- Holds the emergency stop button in the side of a patrol robot's torso. 40 a year.
- Datum: the side face of an upright column, 40 wide, with two M4 threads 88 apart along it.
- The torso's cover has a round opening of 79, centred between them. It is in two halves, front and rear, which meet at the opening's middle and go on after the pod. Its outside is 88 from the column's face at that seam and leans in by 3° to front and rear. The cover is thin and must carry no load.
- Button: 22.3 mm panel hole. The head is 40 in diameter, stands 39 above the panel and moves in by 5 to latch. Behind the panel it needs 30 x 38 of room, to a depth of 47 from the panel's front face.
- A gloved hand must be able to grip and twist the latched head.
- Whoever leans on it pushes with up to 80 N; more would tip the robot. A slap is over in some 10 ms, too soon to tip it, and is taken as 500 N.

The blow has to reach the column and not the cover. The pod is therefore a cup on two legs that stand on the column's face.

The cup's floor is 63 from the column, which leaves 16 mm behind the contacts. Its rim ends at 88, level with the cover at the seam and 2 proud of it at the front and rear. The button's head then stands 14 proud, and 9 when latched. The cup is 78 outside, to fit the 79 opening, and 72 inside, so fingers have 16 mm all round the head.

The legs are 5 x 26 mm in section. At 500 N they carry 500 / 260 = 1.9 MPa. Each ends in a 4 mm ear with its M4 hole just outside the cup's edge, so a driver reaches the screw straight from the side while the cover is off.

The floor is 5 mm thick, to bear a slap. It bends between the button's nut, 29 across, and the cup's wall, 72 inside. The stress in such a ring is 0.56 F / t² if the wall holds its edge rigidly and 0.97 F / t² if the edge can tilt. At 500 N a floor of 3 mm, like the wall, would see 31 to 54 MPa, and printed nylon breaks at about 45. At 5 mm it sees 19 MPa at most. The button's barrel reaches 13 behind the floor's front face, which leaves room for its 6 mm nut.

A cup with legs behind it would need a costly mould. Printed in nylon powder it is one piece. The powder prints white, but the background of an emergency stop should be yellow, so the pod is dyed yellow before it is fitted. Dye adds no thickness in the cover's opening, and gloves can't chip it as they could paint.

The model, in build123d:

```python
"""Stop pod, dyed yellow. z runs out from the column; x lies along it."""

from build123d import *

WALL = 3
TORSO_W = 216
STOP_X = 83
STOP_CUP = 78
COLUMN = 40
STOP_SCREWS = 88
POD_EAR = 4
STOP_FLOOR_T = 5  # a slap on the button could break a floor as thin as the wall
CLEAR = {3: 3.4, 4: 4.5, 5: 5.5, 6: 6.6, 8: 9}  # ISO 273 clearance holes
UP = (Align.CENTER, Align.CENTER, Align.MIN)
STOP_FLOOR = STOP_X - COLUMN / 2

rim = TORSO_W / 2 - COLUMN / 2
with BuildPart() as pod:
    with Locations((0, 0, STOP_FLOOR - STOP_FLOOR_T)):
        Cylinder(STOP_CUP / 2, rim - STOP_FLOOR + STOP_FLOOR_T, align=UP)
    with Locations((0, 0, STOP_FLOOR)):
        Cylinder(STOP_CUP / 2 - WALL, rim, align=UP, mode=Mode.SUBTRACT)
    with GridLocations(STOP_CUP - 5, 0, 2, 1):
        Box(5, 26, STOP_FLOOR, align=UP)
    with GridLocations(STOP_SCREWS - 4, 0, 2, 1):
        Box(16, 26, POD_EAR, align=UP)
    with GridLocations(STOP_SCREWS, 0, 2, 1):
        Hole(CLEAR[4] / 2)
    Hole(22.3 / 2)  # IEC 60947 panel hole

result = pod.part
```
